An obstacle radar has to hang under the nose of a drone's spray tank and look forward, 25 degrees above the horizon. The tank offers two M4 inserts, 36 mm apart across the drone, in a level face that looks down, inside a recess 64 mm wide; the radar weighs 90 g, measures 52 x 70 x 13 mm, and has two M3 threads 40 mm apart in its back, with its lead coming out of the back 18 mm below them through a gland 8 mm across. Two-bladed rotors send pulses of up to 144 Hz through the frame, the place is wet with spray, and 2,000 are needed a year.

A radar that shakes gives false echoes, so the bracket should ring above the 144 Hz pulses. It is one piece of 4 mm 5052 sheet, 54 mm wide, bent to an inside radius of 4 mm. From the screws to the radar's middle the sheet runs about 57 mm, so its stiffness is about 320 N/mm, which with 98 g at one point would give roughly 290 Hz. But the radar is 52 mm tall and rocks as the sheet bends, which brings that down to about 255 Hz on a rigid base. A 2.5 mm sheet could be bent closer to the screws, but would still ring at only about 150 Hz. This is 6 Hz above the pulses, and flex at the tank's inserts would use it up. Flex at the inserts will lower the 255 Hz toward the pulses too, so it should be measured on the tank.

There is one bend, of 65 degrees from flat, so the leg's front face looks 25 degrees up. The foot is short, 17.5 mm before the bend, with two 4.5 mm holes for the tank's screws. Their edges are 8.25 mm from the bend, just over twice the sheet's thickness; any closer, and bending would pull them out of round. The leg is 52 mm long, with two 3.4 mm holes at 40 mm, and the screws go in from behind. Through 4 mm of sheet, M4 x 10 screws reach 6 mm into the tank's inserts, but M3 x 8 screws would reach only 4 mm into the radar, so the drone's designer is asked for M3 x 10 there.

The radar's gland comes out just below the leg's end. A shallow notch there widens the gap to it from 2 mm to 6 mm, so the lead doesn't rub on a cut edge. Laser cutting needs no tool, and anodising keeps the spray off the metal.

The part in build123d (millimetres):

```python
"""Radar bracket. The origin lies between its screws, on the tank."""

from build123d import *

RADAR_SCREWS = [(-204, -18), (-204, 18)]
BRACKET_T, BRACKET_W, BRACKET_BEND, BRACKET_ANGLE, BRACKET_BACK, BRACKET_FOLD, BRACKET_LEG, RADAR_HOLES = 4, 54, 4, 65, 7, -10.5, 52, [(40, -20), (40, 20)]  # thick enough to ring above the rotors' pulses; the fold keeps clear of the foot's holes
BRACKET_CORNER, BRACKET_NOTCH = 5, (11, 4)  # at the end of its leg: half the width of the notch, and its depth
CUT = Mode.SUBTRACT
UP = (Align.CENTER, Align.CENTER, Align.MIN)
Y = Vector(0, 1, 0)
Z = Vector(0, 0, 1)


def outline(points, plane=Plane.XY, radius=0):
    clockwise = sum(a[0] * b[1] - a[1] * b[0] for a, b in zip(points, points[1:] + points[:1])) < 0
    with BuildSketch(plane) as flat:
        Polygon(*(points[::-1] if clockwise else points), align=None)
        if radius:
            fillet(flat.vertices(), radius)
    return flat.sketch


def rectangle(x0, x1, y0, y1):
    return [(x0, y0), (x1, y0), (x1, y1), (x0, y1)]


def both_sides(points):
    return points + [(x, -y) for x, y in points[::-1] if y]


def rods(spots, along, length, d, d_end=None, mode=Mode.ADD):
    """Bosses, pins or holes: cylinders or cones that start at the spots."""
    with Locations(*[Plane(at, z_dir=along) for at in spots]):
        if d_end is None:
            Cylinder(d / 2, length, align=UP, mode=mode)
        else:
            Cone(d / 2, d_end / 2, length, align=UP, mode=mode)


def holes(spots, along, length, d):
    rods(spots, along, length, d, mode=CUT)


BRACKET_FACE = Pos(BRACKET_FOLD, 0, -BRACKET_T - BRACKET_BEND) * Rot(0, -BRACKET_ANGLE, 0) * Pos(0, 0, BRACKET_T + BRACKET_BEND) * Rot(0, 0, 180)


def bracket_leg():
    """Its outline, from the bend."""
    half, (notch, deep) = BRACKET_W / 2, BRACKET_NOTCH
    return both_sides([(0, half), (BRACKET_LEG - BRACKET_CORNER, half), (BRACKET_LEG, half - BRACKET_CORNER), (BRACKET_LEG, notch + deep), (BRACKET_LEG - deep, notch)])


half = BRACKET_W / 2
with BuildPart() as bracket:
    extrude(outline(rectangle(BRACKET_FOLD, BRACKET_BACK, -half, half)), -BRACKET_T)
    revolve(outline(rectangle(-half, half, -BRACKET_T, 0), Plane.YZ.offset(BRACKET_FOLD)), Axis((BRACKET_FOLD, 0, -BRACKET_T - BRACKET_BEND), -Y), BRACKET_ANGLE)
    extrude(outline(bracket_leg(), Plane(BRACKET_FACE)), -BRACKET_T)
    holes([(0, y, 0) for x, y in RADAR_SCREWS], -Z, BRACKET_T, 4.5)
    with Locations(BRACKET_FACE), Locations(*RADAR_HOLES):
        Cylinder(1.7, 4 * BRACKET_T, mode=CUT)

result = bracket.part
```
